- Eight of these stand side by side on a vehicle's top tray and carry one 600 × 400 mm container.
- They stand at 54 mm pitch. Station tines 25 mm wide and 40 mm deep pass lengthwise between them and need at least 3 mm a side.
- Tray surface to load face: 61 mm, of which 1 mm is anti-slip tape, 19 mm wide.
- The tray is 2.5 mm aluminium with 4.2 mm holes under each rib, 82 and 246 mm either side of its middle, open from below.
- Load: 345 N in all. A bowed carton may rest on two ribs, which makes 173 N each. Tines may brush the sides.
- Empty vehicle mass is limited.
- 3,200 a year.

The pitch and the tines leave at most 23 mm for the rib's width, and the load face fixes its height at 60 mm. Rectangular tube of 20 × 60 × 1.5 mm meets both and gives each tine 4.5 mm a side. The 1 mm tape makes up the rest of the height.

A closed tube stands up to a sideways knock better than an open fold of the same sheet. It needs only a saw cut, at 610 mm, so the container's 600 mm lies wholly on it. In 6063-T6 a rib weighs about 0.4 kg: 231 mm² × 610 mm × 2.7 g/cm³.

Four 4.2 mm holes go through the lower wall only, drilled in a jig. Blind rivets set from under the tray spread inside the tube, so the top stays smooth for the tape.

The part in CadQuery (millimetres):

```python
"""Comb rib."""

import cadquery as cq

THIN = 1.5
RIVET_HOLE = 4.2
RIB_W = 20
RIB_H = 60
RIB_L = 610
STIFFENER_PITCH = 164
STIFFENER_Y = [(k - 1.5) * STIFFENER_PITCH for k in range(4)]


rib = (
    cq.Workplane("XZ")
    .center(0, RIB_H / 2)
    .rect(RIB_W, RIB_H)
    .rect(RIB_W - 2 * THIN, RIB_H - 2 * THIN)
    .extrude(RIB_L / 2, both=True)
)
rivet_holes = (
    cq.Workplane("XY")
    .pushPoints([(0, y) for y in STIFFENER_Y])
    .circle(RIVET_HOLE / 2)
    .extrude(THIN)
)

result = rib.cut(rivet_holes)
```
